When the air fails, a hand screw moves the valve through this rod, which is fixed to one of the actuator's pistons. In normal service it simply travels with that piston, 35.3 mm each way. Along the rod, from the valve's axis with the valve shut:

- 51 mm: face of the piston's boss, with an M8 thread 15 mm deep.
- 89 to 97 mm: a 10.3 mm bore with an O-ring for a 10 mm rod, its groove starting at 91.5 mm. It holds 8 bar.
- 138 mm onward: the hollow hand screw, 10.5 mm bore, then 14.5 mm.
- 213.7 to 226.7 mm: a loose head, 14 mm outside and 10 mm inside, held by a 3 mm cross pin at its middle.

The rod goes in from the outer end with its head on, and must be tightened through the hollow screw. The pin shears at 7.6 kN, pull or push; the rod has to outlast it. Water can get into the outer part. Yearly quantity: 3,000.

The pin must be the weak link, so every section is checked at 7.6 kN. The thinnest is the 6.2 mm relief behind the thread: 7,600 / 30.2 = 252 MPa. Type 304 would yield at about 205, so the rod is 17-4PH, which stands the wet as well.

Pushed, a 163 mm length of 9.95 mm rod buckles only at π² × 197,000 × 481 / 163² = 35 kN.

It is turned from bar and ground where the seal runs. The M8 thread enters first. Behind it a slim 15° cone opens the O-ring without cutting it. Even with the valve fully open the cone ends short of the seal's groove.

At the outer end a 3 mm cross hole takes the pin. The last 6 mm, beyond the head, is a hexagon 8 mm across flats. It lies within the rod's own diameter, so the head slides on over it, and a socket reaches it through the hollow screw.

The model, in build123d:

```python
"""Piston rod. With its head pinned on, it goes in through the jack screw and is tightened by its hexagon.

Z runs outward along the rod from the face of the piston's boss, 51 mm from the valve's axis.
"""

import math
from build123d import *

CUT = Mode.SUBTRACT
MINUS_X = (-1, 0, 0)
MODULE = 2.5
TEETH = 18
PITCH_R = MODULE * TEETH / 2
STROKE = PITCH_R * math.pi / 2
PISTON_X = 44
BOSS_FACE = 7
WALL_X = 97
JACK_TRAVEL = 41
JACK_X = WALL_X + JACK_TRAVEL
JACK_L = 145
ROD_D, ROD_THREAD, HEAD_D, HEAD_L, PLAY = 10, 13, 14, 13, 3  # the head floats by the play beyond each end of the stroke
ROD_HEX, SHEAR_PIN = (8, 6), 3  # the pin shears at 7.6 kN, before hand or air can harm rack or rod
MARKER_SHANK = 18
HEAD_X = JACK_X + JACK_L - MARKER_SHANK - PLAY - STROKE - HEAD_L


def outline(corners, plane=Plane.XY):
    """A face from corners (u, v), or (u, v, radius) where they are rounded."""
    anticlockwise = sum(a[0] * b[1] - a[1] * b[0] for a, b in zip(corners, corners[1:] + corners[:1])) > 0
    with BuildSketch(plane) as face:
        Polygon(*[c[:2] for c in corners][::1 if anticlockwise else -1], align=None)
        for u, v, radius in (c for c in corners if len(c) == 3):
            fillet(face.vertices().sort_by_distance((u, v, 0))[0], radius)
    return face.sketch


def turned(profile, at=Location(), mode=Mode.ADD):
    """Revolves corners (radius, height) about the Z of a place."""
    add(at * revolve(outline(profile, Plane.XZ), Axis.Z, mode=Mode.PRIVATE), mode=mode)


def rod(d, z0, z1, at=Location(), mode=Mode.ADD):
    turned([(0, z0), (d / 2, z0), (d / 2, z1), (0, z1)], at, mode)


def hole(at, along, d, depth, **more):
    return dict(at=at, along=along, d=d, depth=depth, **more)


def drilled(holes):
    """Cuts holes with their drill points, and threads at the major diameter."""
    for h in holes:
        r, depth, mouth = h.get("ream", h["d"]) / 2, h["depth"], Plane(h["at"], z_dir=h["along"]).location
        turned([(0, 0), (r, 0), (r, depth), (0, depth + (0 if h.get("flat") else 0.6 * r))], mouth, CUT)
        if "tap" in h:
            rod(h["tap"], 0, h["tap_depth"], mouth, CUT)


ROD_X = PISTON_X + BOSS_FACE
ROD_L, ROD_R = HEAD_X - ROD_X, ROD_D / 2 - 0.025
ROD_TOP = ROD_L + HEAD_L + ROD_HEX[1]
ROD_END = [(3.1, -ROD_THREAD), (4, 0.9 - ROD_THREAD), (4, -2), (3.1, -2), (3.1, 0), (ROD_R - 0.4, 0), (ROD_R, 1.5)]
ROD_PIN_HOLE, HEAD_PIN_HOLE = (hole((d / 2, 0, z + HEAD_L / 2), MINUS_X, SHEAR_PIN, d + 1) for d, z in ((ROD_D, ROD_L), (HEAD_D, 0)))

with BuildPart() as piston_rod:
    turned([(0, -ROD_THREAD), *ROD_END, (ROD_R, ROD_TOP - 0.5), (ROD_R - 0.5, ROD_TOP), (0, ROD_TOP)])
    with BuildSketch(Plane.XY.offset(ROD_TOP)):
        Circle(ROD_D)
        RegularPolygon(ROD_HEX[0] / 2, 6, major_radius=False, rotation=30, mode=CUT)
    extrude(amount=-ROD_HEX[1], mode=CUT)
    drilled([ROD_PIN_HOLE])

result = piston_rod.part
```
